- Holds an oil pump in line with its motor and encloses the coupling between them.
- Datum: the motor shield's front face, measured toward the pump. The pump's face must lie at 40.5 mm.
- The shield has a centring ring 41.97 mm across and 4 mm high, and 5.5 mm holes on radius 28 mm at 30, 150 and 270° from the horizontal. M5 screws come through these from inside the shield and reach 8.4 mm past its face.
- The pump has a spigot of the same diameter and height. Its M6 screws lie on radius 27 mm at 90, 210 and 330° and reach 13 mm past its face. They are undone at each service.
- The coupling inside is 22 mm across.
- Oil that passes a worn pump seal must drip out below, where it is seen.
- Load: 0.89 N m, and a pump of about 1.2 kg (estimate).
- One per pump set, 6,000 a year.

Pump and motor shafts must line up, so one 42 mm bore runs right through and takes the centring rings of both. It is cut in a single pass and has 0.03 mm of play on each.

The part is a plain ring, sand-cast in iron and turned all over. Iron threads stand being undone at each service. At 76 mm outside, the wall is 17 mm thick and holds all six threaded holes without bosses. The M6 holes still have 3 mm of iron toward the bore. They are threaded 15 mm deep for screws that reach 13 mm.

The load is small: 0.89 N m / 27 mm = 33 N, shared by three screws.

A 5 mm weep hole leaves the bore at the bottom, 22 mm from the motor's face and between the two centring rings. The lowest M5 hole lies on the same line and ends 5 mm short of it. An M6 hole there would break into it, but these lie at other angles.

The part in FreeCAD (millimetres):

```python
"""Adapter."""

import FreeCAD as App
import Part
from FreeCAD import Vector
from math import cos, radians, sin, tan

CHAMFER = 0.5
ADAPTER_D, ADAPTER_L, BAND_D, BAND_L = 76, 40.5, 75.5, 8
REGISTER_D = 42
MOUNT_R = 28
WEEP_D, WEEP_Z = 5, 22  # lets out what passes the shaft seal, on the underside
BOLT_R, BLACK_ANGLES, PAINTED_ANGLES = 27, (90, 210, 330), (30, 150, 270)


def on_circle(radius, angles):
    return [(radius * cos(radians(a)), radius * sin(radians(a))) for a in angles]


def lean(height, angle):
    return height * tan(radians(angle))


def outline(*points):
    """A closed section through (u, v)."""
    corners = [Vector(u, 0, v) for u, v in points]
    return Part.Face(Part.makePolygon(corners + corners[:1]))


def drilled(d, depth, thread=0, thread_depth=0):
    """A blind hole from z = 0 down, with the drill's point and its thread."""
    mouth = [(thread / 2, 0), (thread / 2, -thread_depth), (d / 2, -thread_depth)] if thread else [(d / 2, 0)]
    section = outline((0, 0), *mouth, (d / 2, -depth), (0, -depth - lean(d / 2, 31)))
    return section.revolve(Vector(0, 0, 0), Vector(0, 0, 1), 360)


M6_HOLE, M5_HOLE = (5, 17.5, 6, 15), (4.2, 13, 5, 11)  # drill, depth, thread, depth

adapter = outline(
    (REGISTER_D / 2 + CHAMFER, 0),
    (ADAPTER_D / 2 - CHAMFER, 0),
    (ADAPTER_D / 2, CHAMFER),
    (ADAPTER_D / 2, ADAPTER_L - BAND_L),
    (BAND_D / 2, ADAPTER_L - BAND_L),
    (BAND_D / 2, ADAPTER_L - CHAMFER),
    (BAND_D / 2 - CHAMFER, ADAPTER_L),
    (REGISTER_D / 2 + CHAMFER, ADAPTER_L),
    (REGISTER_D / 2, ADAPTER_L - CHAMFER),
    (REGISTER_D / 2, CHAMFER),
).revolve(Vector(0, 0, 0), Vector(0, 0, 1), 360)

holes = [drilled(*M6_HOLE).translated(Vector(x, y, ADAPTER_L)) for x, y in on_circle(BOLT_R, BLACK_ANGLES)]
m5_hole = drilled(*M5_HOLE).rotated(Vector(0, 0, 0), Vector(1, 0, 0), 180)
holes += [m5_hole.translated(Vector(x, y, 0)) for x, y in on_circle(MOUNT_R, PAINTED_ANGLES)]
holes.append(Part.makeCylinder(WEEP_D / 2, ADAPTER_D, Vector(0, 0, WEEP_Z), Vector(0, -1, 0)))

result = adapter.cut(holes)
Part.show(result)
```
